Job: carry a toy drone's propeller and turn it from a gear below. Take z = 0 at the underside of the motor mount.

The shaft runs in two oil-filled bronze bushes of 2 mm bore, whose outer faces are at z = -0.5 and z = 20. A plastic gear takes the lower end in a blind bore from z = -0.65 down to z = -4.7. A plastic propeller adaptor takes the upper end in a blind bore from z = 20.15 up to z = 24.3, inside a hexagon only 4 mm across flats. Both will be cored to suit your ends, and both must stay on without glue or screws.

The gear goes on first, then the shaft is passed up through the bushes. It must not score them on the way. Peak torque is 8.5 mN m and top speed 5,900 rpm. It may get damp. We need 400,000 a year.

The two blind bores fix the length at 29 mm. The journal is 1.97 mm, which gives 0.03 mm of running play in the bushes.

Knurls hold the plastic parts without glue, but a knurl on the full diameter would scrape the bushes as the shaft goes up. The upper end therefore steps down to a 1.6 mm spigot whose knurl passes freely, while the knurl at the foot stays below the lower bush. The smaller spigot also leaves about 1.2 mm of plastic round it inside the hexagon. Peak torque puts 16 x 8.5 / (π x 1.6³) = 11 MPa of shear in it, which is very little for steel.

Stainless 304 wire resists the damp. At this quantity the spigot is extruded in a heading machine, with no metal cut away. Both ends are then knurled, and only the journal is ground, centreless. Small chamfers start each end in its bore.

The part in CadQuery (millimetres):

```python
"""Rotor shaft, drawn from z = 0 at its lower end, which lies 4.7 below the underside of the motor mount.

SHAFT_Z, TOWER_TOP and ADAPTOR_Z are heights in the whole drone, where that underside is at 23.
"""

import cadquery as cq

SHAFT_D, SHAFT_L, SHAFT_Z, SPIGOT_D, SHAFT_PLAY, SHAFT_CHAMFER = 2, 29, 18.3, 1.6, 0.03, 0.2
BUSH_FLANGE_T = 0.5
END_FLOAT = 0.3  # what is left when both ends of the shaft bottom in their blind bores; the shaft's length holds to 0.1
TOWER_TOP = 42.5
ADAPTOR_Z = TOWER_TOP + BUSH_FLANGE_T + END_FLOAT / 2


def shaft_profile(d):
    """A journal of diameter d, knurled at its foot for the gear, and a knurled spigot for the adaptor."""
    # the knurls' ridges are not drawn
    r, spigot, step, c = d / 2, SPIGOT_D / 2, ADAPTOR_Z - SHAFT_Z, SHAFT_CHAMFER
    return [(0, 0), (r - c, 0), (r, c), (r, step - 2 * c), (spigot, step), (spigot, SHAFT_L - c), (spigot - c, SHAFT_L), (0, SHAFT_L)]


result = (
    cq.Workplane("XZ")
    .polyline(shaft_profile(SHAFT_D - SHAFT_PLAY))
    .close()
    .revolve(360, (0, 0, 0), (0, 1, 0))
)
```
